- A drone's arm folds against a spring clip for transport. This part carries the clip on a hinge flange.
- Datum: the middle of the flange's edge face; x across its thickness, y into the flange, z up. The part lies on the -y side.
- Flange: 18 mm thick, edge face 88 mm high, tapped M5 at x = 0, z = ±24.
- Clip: its flat foot is 24 mm wide and 36 high, centred at x = -5.1, y = -18.4, and faces 45 degrees between +x and -y. Two M4 screws enter the post there at z = ±10.
- At the clip, the held tube's axis is 53 mm out from the flange.
- Loads: about 240 N down from the arm's weight, and 53 N in or out as the arm is clipped or freed.
- Outdoors, with knocks in loading.
- Quantity: 400 a year.

The clip has to face 45 degrees away from a flange whose edge is square, so the post is a wedge-like bracket: a foot 15.6 mm wide on the 18 mm edge, and a slanted plate 10 mm thick behind the clip. The plate is tapped 10 mm deep, of which the M4 screws use 6.

The loads are small. 240 N at 53 mm tips the post with 12.7 N·m, and the upper M5 screw, 48 mm above the lower one, takes that with 265 N. Position matters more than strength, because the clip must stand where the tube arrives.

I mill it from 6061. The whole outline is one profile, 62 mm high, so it is cut from one side, with an 8.5 mm blend in the hollow corner. The M5 heads sink in 9.5 mm counterbores and bear 5 mm above the flange. At z = ±24 the counterbores clear the clip's foot by just over 1 mm.

The model, in FreeCAD:

```python
"""Clip post."""

import math
import FreeCAD as App
import Part
from FreeCAD import Vector

X = Vector(1, 0, 0)
Y = Vector(0, 1, 0)
Z = Vector(0, 0, 1)
BOTH = (-1, 1)
CLEAR = {3: 3.4, 4: 4.5, 5: 5.5, 6: 6.6, 8: 9, 10: 10.5, 12: 12.2}


def sin(degrees):
    return math.sin(math.radians(degrees))


def cos(degrees):
    return math.cos(math.radians(degrees))


HINGE_X = 530
HINGE_Y = 52
FLANGE_T = 18
FOLDED_OFFSET = (HINGE_X + HINGE_Y) * cos(45) + HINGE_Y  # from the centre to the axis of a folded arm
CLIP_ALONG = 315
CLIP_W = 24
CLIP_BACK = 49
CLIP_SCREW_Z = 10
POST_HALF, POST_SCREW_Z, POST_FACE, POST_T, POST_NECK, POST_BLEND = 31, 24, (18, -CLIP_W / 2), 10, 6, 8.5


def drill(part, *patterns):
    """Takes these hole patterns out of the part."""
    return part.cut([Part.makeCylinder(d / 2, depth, p, way) for at, way, d, depth in patterns for p in at])


def in_plan(frame, *spots):
    """Where these spots of the frame lie, seen from above."""
    return [frame.multVec(Vector(x, y, 0)) for x, y in spots]


CLIP = App.Placement(Vector(0, 0, 0), App.Rotation(Z, -45)) * App.Placement(Vector(FOLDED_OFFSET, CLIP_ALONG, 0), App.Rotation())  # from the drone's centre, x out along the arm that bears the post: the clip stands on the axis of the neighbouring arm, folded
POST_PLACE = App.Placement(Vector(HINGE_X - FLANGE_T / 2, -HINGE_Y, 0), App.Rotation())
CLIP_ON_POST = POST_PLACE.inverse() * CLIP
# each pattern: mouths, way, diameter, depth
POST_HOLES = [([Vector(0, -18, s * POST_SCREW_Z) for s in BOTH], Y, CLEAR[5], 18),
              ([Vector(0, -18, s * POST_SCREW_Z) for s in BOTH], Y, 9.5, 13),
              ([CLIP_ON_POST.multVec(Vector(-CLIP_BACK, 0, s * CLIP_SCREW_Z)) for s in BOTH], Y - X, 4, 10)]  # tapped


def post_section():
    near, far, behind, inner = in_plan(CLIP_ON_POST, (-CLIP_BACK, POST_FACE[0]), (-CLIP_BACK, POST_FACE[1]), (-CLIP_BACK - POST_T, POST_FACE[1]), (-CLIP_BACK - POST_T, POST_NECK))
    # the inside corner is round
    centre = inner + Vector(-POST_BLEND, POST_BLEND * math.tan(math.radians(22.5)), 0)
    start, middle, end = [centre + Vector(cos(a), sin(a), 0) * POST_BLEND for a in (0, -22.5, -45)]
    sides = Part.makePolygon([end, behind, far, near, Vector(near.x, 0, 0), Vector(inner.x, 0, 0), start])
    blend = Part.Arc(start, middle, end).toShape()
    return Part.Face(Part.Wire(sides.Edges + [blend]))


post = post_section().translated(Vector(0, 0, -POST_HALF)).extrude(Vector(0, 0, 2 * POST_HALF))
post = drill(post, *POST_HOLES)

result = post
Part.show(result)
```
